At the foot of a lift assist's mast, one piece has to close the lift cylinder's stack and hold the lower end of a guide tube beside it. The datum is the mast's axis.

- The mast is a 60 mm square tube with 5 mm corner radii, and the piece lies against its end.
- The cylinder's 35 mm nose passes through at the centre.
- Four M5 tie rods come down at (±22, ±22) mm. Their nuts pull from below, with 264 N each from the air alone.
- The guide's axis is at (-74, 0) mm. Its seat has a 28 mm shank and a 38 mm flange that rests on top.
- The guide pushes sideways with up to 160 N.
- Indoor use, 150 a year.

Everything this piece locates lies in one plane, so a flat plate does the job, and one laser cut fixes the 74 mm between cylinder and guide. The holes are 35.3 mm for the nose, 28.3 mm for the guide's seat and 5.5 mm for the tie rods.

The outline follows the mast's square, then narrows to an arm 40 mm wide with a rounded end. That leaves nearly 6 mm of metal round the guide's hole. I use S235, 6 mm thick. The guide's push bends the arm in its own plane: 160 N x 74 mm over 1,600 mm³ is 7 MPa. The plate is tumbled to take off the burr and zinc plated.

The part in OpenSCAD (millimetres):

```openscad
// Guide plate.

$fn = 96;
eps = 0.01;

MAST_W = 60;
MAST_R = 5;
NOSE_D = 35;
TIE_AT = [for (i = [-1, 1], j = [-1, 1]) [i * 22, j * 22]];
GUIDE_X = -74;
GUIDE_PLATE_T = 6;
BUSH_D = 28;

half = MAST_W / 2;
end = GUIDE_X - 20;
shape = [
    [half, half, MAST_R], [-half, half, MAST_R], [-half - 15, 20, 10], [end, 20, 19],
    [end, -20, 19], [-half - 15, -20, 10], [-half, -half, MAST_R], [half, -half, MAST_R]
];

function xy(p) = [p[0], p[1]];
function unit(v) = v / norm(v);

// The points of the arc that rounds one corner.
function arc(before, here, after, radius) =
    let (
        back = unit(before - here),
        ahead = unit(after - here),
        half_angle = acos(back * ahead) / 2,
        centre = here + unit(back + ahead) * radius / sin(half_angle),
        start = here + back * radius / tan(half_angle) - centre,
        from = atan2(start[1], start[0]),
        sweep = -sign(cross(back, ahead)) * (180 - 2 * half_angle),
        steps = ceil($fn * abs(sweep) / 360)
    )
    [for (k = [0:steps]) centre + radius * [cos(from + sweep * k / steps), sin(from + sweep * k / steps)]];

// A polygon; a third number rounds that corner.
module outline(points) {
    n = len(points);
    polygon([
        for (i = [0:n - 1])
            each arc(xy(points[(i + n - 1) % n]), xy(points[i]), xy(points[(i + 1) % n]), points[i][2])
    ]);
}

// A plate on Z = 0: its outline and the laser's holes (x, y, d).
module flat(points, t, cut_holes) {
    difference() {
        linear_extrude(t) outline(points);
        for (hole = cut_holes)
            translate([hole[0], hole[1], -eps])
                cylinder(d = hole[2], h = t + 2 * eps);
    }
}

flat(shape, GUIDE_PLATE_T, [
    [0, 0, NOSE_D + 0.3],
    [GUIDE_X, 0, BUSH_D + 0.3],
    for (p = TIE_AT) [p[0], p[1], 5.5]
]);
```
